The diverging lens of a laser beam expander, 6 mm across and 2 mm thick, must be moved up to 1 mm in any direction onto a 0.5 mm beam, stay square to it, and then be locked. Its cell fits the rear of a barrel whose flat end face, about 19 mm across, is the datum: a mouth 12 mm across runs 10 mm ahead of it, three M3 set screws point at the axis 3 mm ahead, 120° apart, the laser tube's pins end 12.5 mm behind, and the lens's front face belongs in the plane of the end face. Ahead of the lens's front face the beam widens to about 1 mm over the next 9 mm of its way, stray light must be kept down, and 1,000 cells a year must survive 15 g in shipping and then work in clean-room air.

Three screws can both centre the cell and lock it by pushing against each other, so the cell only needs room to move and a face to slide on. A 16 mm collar bears on the barrel's end face and keeps the lens square. Shifted by 1 mm, it still overlaps the 12 mm mouth by 1 mm.

The body ahead of the collar is 10 mm across, which gives the 1 mm of travel each way. It reaches 9 mm into the 10 mm mouth, so the collar seats first. A groove 3.4 mm wide and 8 mm across takes the screw tips and keeps the cell in while they are slackened for adjustment; 1.75 mm of wall remains under it.

The lens nest is as deep as the collar, 3 mm, and so puts the lens's front face level with the barrel's end. Its 6.1 mm bore leaves room for adhesive. The 4.5 mm bore beyond clears the beam. The cell is turned from 6061-T6 and hard anodised black against stray light.

The part in CadQuery (millimetres):

```python
"""Lens cell. Three screws move it up to 1 each way onto the tube's beam, and lock against each other.

z points ahead along the beam from the collar's rear face; the barrel's end face is at z = 3."""

import cadquery as cq

GLUE = 0.1
SPIGOT_D = 16
SPIGOT = 6
OPTIC_SEAT = 3
CELL_D, CELL_COLLAR, CELL_LENGTH, CELL_BORE, CELL_TRACK_D, SMALL_LENS_D = 10, 3, 12, 4.5, 8, 6
TRACK = 3.4


def groove(ends, d):
    """What a groove between two heights takes from a round piece."""
    return cq.Workplane("XY", origin=(0, 0, ends[0])).circle(d).circle(d / 2).extrude(ends[1] - ends[0])


def track(shoulder):
    """The ends of a spigot's groove, where the tips of set screws keep two pieces together while they are adjusted."""
    return [shoulder + (SPIGOT + s * TRACK) / 2 for s in (-1, 1)]


cell = (
    cq.Workplane("XY")
    .circle(SPIGOT_D / 2)
    .extrude(CELL_COLLAR)
    .faces(">Z")
    .workplane()
    .circle(CELL_D / 2)
    .extrude(CELL_LENGTH - CELL_COLLAR)
    .faces(">Z")
    .edges()
    .chamfer(0.5)
    .faces("<Z")
    .workplane()
    .cboreHole(CELL_BORE, SMALL_LENS_D + GLUE, OPTIC_SEAT)
    .cut(groove(track(CELL_COLLAR), CELL_TRACK_D))
)

result = cell
```
